Twenty of these arms a year form the middle of the upper scissor stage in a pipe crawler's lift. From the knee pivot as datum, the arm meets a 12 mm pin at 0 and another at 116 mm, both turning in bushes of 14 mm outside diameter and 24 mm length, an 8 mm link pin at 174 mm, and a fixed 12 mm roller pin at 232 mm. The plates of the crossing arm stand 24.4 mm apart. At its tip the arm takes up to 407 N down and 342 N outward, which bends it with up to 62 N m at the crossing as its angle changes. On the right lift the top track's 7 mm motor cable, and on both lifts a 3 mm sensor lead 8 mm off the arm's middle, have to follow its back from the knee to beyond the crossing, held by clips 23.6 mm across that each take one M3 screw, 8.5 mm to one side of the arm's middle or the other, depending on the side of the crawler. It works wet and dirty.

A straight, round-ended bar suits four pivots in line. It is milled from 7075-T6, 26 mm deep and 24 mm thick, so 0.2 mm is left to each outer plate, and all pivot holes are reamed.

The motor cable lies in a groove 9 mm wide and 4 mm deep along the back, which keeps it from sliding sideways. The sensor lead lies beside the groove, under the same clips. The groove leaves 2 mm over the bush seats. With it, the section at the crossing still has a modulus of about 1,690 mm³, and 62 N m gives 37 MPa.

Clip threads stand at 30 and 126 mm, on both sides of the groove, so one arm serves the left and right lift. Pockets 5 mm deep in both faces between knee and crossing take out weight.

The model, in build123d:

```python
"""Upper inner arm."""

import math
from functools import cache
from build123d import *

X, Y, Z = Vector(1, 0, 0), Vector(0, 1, 0), Vector(0, 0, 1)
SIDES = (-1, 1)
PITCH = {2: 0.4, 3: 0.5, 4: 0.7, 5: 0.8, 6: 1.0, 8: 1.25, 10: 1.5, 12: 1.5, 16: 1.5}
LEAD_IN = 0.5
ARM_L = 232
ARM_W = 26
INNER_HALF = 12
PIN_D = 12
LINK_PIN_D = 8
CLIPS = (30, 126)
CLIP_SCREW = 8.5


def face_at(origin, normal, x=None):
    """A plane at origin that looks along normal."""
    normal = Vector(normal)
    return Plane(origin, x_dir=x or (X if abs(normal.X) < 0.9 else Y), z_dir=normal)


def pad(plane, shape, height, mode=Mode.ADD):
    extrude(plane * shape, height, dir=plane.z_dir, mode=mode)


def pocket(plane, shape, depth):
    pad(plane, shape, -depth, Mode.SUBTRACT)


def slot(a, b, width):
    """A round-ended slot between two centres."""
    a, b = Vector(*a), Vector(*b)
    with BuildSketch(mode=Mode.PRIVATE) as shape, Locations((a + b) / 2):
        SlotCenterToCenter((b - a).length, width, math.degrees(math.atan2((b - a).Y, (b - a).X)))
    return shape.sketch.face()


def holes(plane, points, d, depth):
    with Locations(plane), Locations(*points):
        Cylinder(d / 2, depth, align=(Align.CENTER, Align.CENTER, Align.MAX), mode=Mode.SUBTRACT)


def tapped(plane, points, size, depth, blind=True):
    """Threads; a blind one is drilled three pitches deeper."""
    holes(plane, points, size, depth)
    if blind:
        holes(plane, points, round(size - PITCH[size] + 0.01, 1), depth + 3 * PITCH[size])


def seats(plane, points, d, depth, lead=LEAD_IN):
    """Holes with a 45 degree lead-in."""
    holes(plane, points, d, depth)
    with Locations(plane), Locations(*points):
        Cone(d / 2 - 0.1, d / 2 + lead, lead + 0.1, align=(Align.CENTER, Align.CENTER, Align.MAX), mode=Mode.SUBTRACT)


def top(z):
    return Plane.XY.offset(z)


def underside(z=0):
    """Looks down, with x as it is and y reversed."""
    return face_at((0, 0, z), -Z)


@cache
def make_upper_inner_arm():
    """The top track's cable lies in the groove along its back."""
    with BuildPart() as arm:
        extrude(slot((0, 0), (ARM_L, 0), ARM_W), INNER_HALF, both=True)
        seats(top(INNER_HALF), [(0, 0), (ARM_L / 2, 0)], PIN_D + 2, 2 * INNER_HALF)
        seats(top(INNER_HALF), [(ARM_L * 0.75, 0)], LINK_PIN_D, 2 * INNER_HALF)
        seats(top(INNER_HALF), [(ARM_L, 0)], PIN_D, 2 * INNER_HALF)
        for plane in (top(INNER_HALF), underside(-INNER_HALF)):
            pocket(plane, slot((44, 0), (ARM_L / 2 - 24, 0), 14), 5)
        back = face_at((0, ARM_W / 2, 0), Y)
        pocket(back, slot((-20, 0), (150, 0), 9), 4)
        tapped(back, [(x, s * CLIP_SCREW) for x in CLIPS for s in SIDES], 3, 6)
    return arm.part


result = make_upper_inner_arm()
```
